- Closes the second stage of a vacuum pump, and houses a small oil pump driven by the rotor's nose. It stands in the oil sump.
- Positions are (side, height) from the shaft axis, in mm.
- Second stator behind: 80 mm wide, −43 to 37 high. M6 screws pass at (±30, −35) and (±30, 29).
- Rotor: 21.96 mm journal, its end 0.05 mm behind the plate's front. It runs in a bush 26 mm outside and 9 mm long, under 40 N. A 22 × 32 × 7 lip seal keeps oil from the stage.
- Oil blade: 22.6 mm long, 3.94 mm wide along the shaft, sliding across the nose.
- Lid: flat, 56 × 53 mm, centred at (0, 6.5), with M4 screws at (0, 25) and (±21.7, −12.5).
- The oil, about 0.1 l/min, goes to a poppet at (−21.5, 25.5) behind the plate. Its spring presses with 2.8 N, and 1.5 bar must not open it at rest.
- 1,410 rpm, up to 90 °C. Yearly need: 3,000.

Bearing, seal and oil pump share one axis, so they are stacked in one plate: 4 mm pump chamber, 9 mm bush, 0.5 mm gap and 7.5 mm seal seat make 21 mm. Bush seat and chamber are bored in one set-up, because the pump depends on their offset.

- **Chamber:** 22.7 mm across, centred 0.33 mm below the shaft. It clears the nose by 0.04 mm at the top and 0.7 mm at the bottom, and the blade moves oil through that crescent.
- **Bush stop:** the chamber is narrower than the 26 mm seat, so the bush lands on a shoulder.
- **Ducts:** two grooves, 4 × 3 mm, need no cross drilling, as the lid covers them. The suction groove runs 7 mm past the lid and opens to the sump.
- **Valve seat:** a 3.5 mm hole. At 1.5 bar the force is 0.15 × 9.6 mm² = 1.4 N, half the spring's.
- **Screw heads:** sunk 6.5 mm, since the lid's upper corners reach over two of them.

Sand-cast iron is ground on its sealing faces.

CAD program (OpenSCAD, mm):

```openscad
// End plate. The oil pump's chamber and ducts lie in its front face.

$fn = 96;
eps = 0.01;

PITCH = 0.7;  // M4
CLEAR = 6.6;  // M6
COUNTERBORE = [11, 6.5];
M4_DEEP = 10;
LEAD_IN = 1;
STAGE_SEAL = [22, 32];
SEAL_L = 7;
OFFSET = 5;
PLATE_T = 21;
STACK_W = 80;
STACK_TOP = 37;
STACK_BOTTOM = -43;
STACK_SCREWS = [for (z = [-35, 29], y = [-30, 30]) [y, z]];
BUSH_D = 26;
SEAL_SEAT = SEAL_L + 0.5;
PUMP_D = 22.7;
PUMP_OFFSET = 0.33;
PUMP_L = 4;
OIL_VALVE = [-21.5, 25.5];
OIL_SEAT_D = 3.5;
OIL_DUCT_W = 4;
OIL_DUCT_DEEP = 3;
OIL_DUCTS = [[[11, 2.5], [33, 2.5]], [[-11, 2.5], OIL_VALVE]];  // from the sump, and to the valve
LID_SCREWS = [for (a = [90, 210, 330]) 25 * [cos(a), sin(a)]];

face = PLATE_T / 2;

function core_drill(d) = round((d - PITCH + 0.01) * 10) / 10;

// Holes along the shaft, from x to x + depth.
module holes(x, spots, d, depth) {
    for (spot = spots)
        translate([x, spot[0], spot[1]])
            rotate([0, depth > 0 ? 90 : -90, 0])
                translate([0, 0, -eps])
                    cylinder(d = d, h = abs(depth) + eps);
}

// A thread, with its core drilled two pitches further.
module tapped(x, spots, d, depth) {
    holes(x, spots, d, depth);
    holes(x, spots, core_drill(d), depth + 2 * PITCH);
}

// For socket screws, from x to x + depth.
module counterbored(x, spots, depth) {
    holes(x, spots, CLEAR, depth);
    holes(x, spots, COUNTERBORE[0], COUNTERBORE[1]);
}

// A 30 degree chamfer, over which a seal enters its bore.
module lead_in(x, way, d) {
    translate([x, 0, 0])
        rotate([0, way * 90, 0])
            cylinder(r1 = d / 2 + 2 * LEAD_IN * tan(30), r2 = d / 2, h = 2 * LEAD_IN, center = true);
}

// A round-ended groove in a face, from x to x + depth.
module groove(x, ends, width, depth) {
    translate([x - eps, 0, 0])
        rotate([90, 0, 90])
            linear_extrude(depth + eps)
                hull()
                    for (end = ends)
                        translate(end) circle(d = width);
}

// A section that is widest on its parting line.
module waisted(width, top, bottom, waist, radius, draft) {
    lean = tan(draft);
    low = width / 2 - lean * (waist - bottom);
    high = width / 2 - lean * (top - waist);
    sides = [[width / 2, waist], [-width / 2, waist]];
    hull() {
        offset(r = radius)
            offset(delta = -radius)
                polygon([[low, bottom], sides[0], [high, top],
                         [-high, top], sides[1], [-low, bottom]]);
        // the parting line stays sharp
        polygon([sides[0], [0, waist + 1], sides[1], [0, waist - 1]]);
    }
}

module stack_section() {
    waisted(STACK_W, STACK_TOP, STACK_BOTTOM, -OFFSET, 5, 1);
}

module stack_piece(length) {
    rotate([90, 0, 90])
        linear_extrude(length, center = true)
            stack_section();
}

// Its lip seal keeps the sump's oil out of the stage.
module seal_seat(x, way) {
    holes(x, [[0, 0]], STAGE_SEAL[1], way * SEAL_SEAT);
    lead_in(x, way, STAGE_SEAL[1]);
}

difference() {
    stack_piece(PLATE_T);
    holes(face, [[0, 0]], BUSH_D, PUMP_L - PLATE_T);
    seal_seat(face, -1);
    counterbored(-face, STACK_SCREWS, PLATE_T + eps);
    holes(-face, [[0, -PUMP_OFFSET]], PUMP_D, PUMP_L + eps);
    for (ends = OIL_DUCTS)
        groove(-face, ends, OIL_DUCT_W, OIL_DUCT_DEEP);
    holes(-face, [OIL_VALVE], OIL_SEAT_D, PLATE_T + eps);
    tapped(-face, LID_SCREWS, 4, M4_DEEP);
}
```
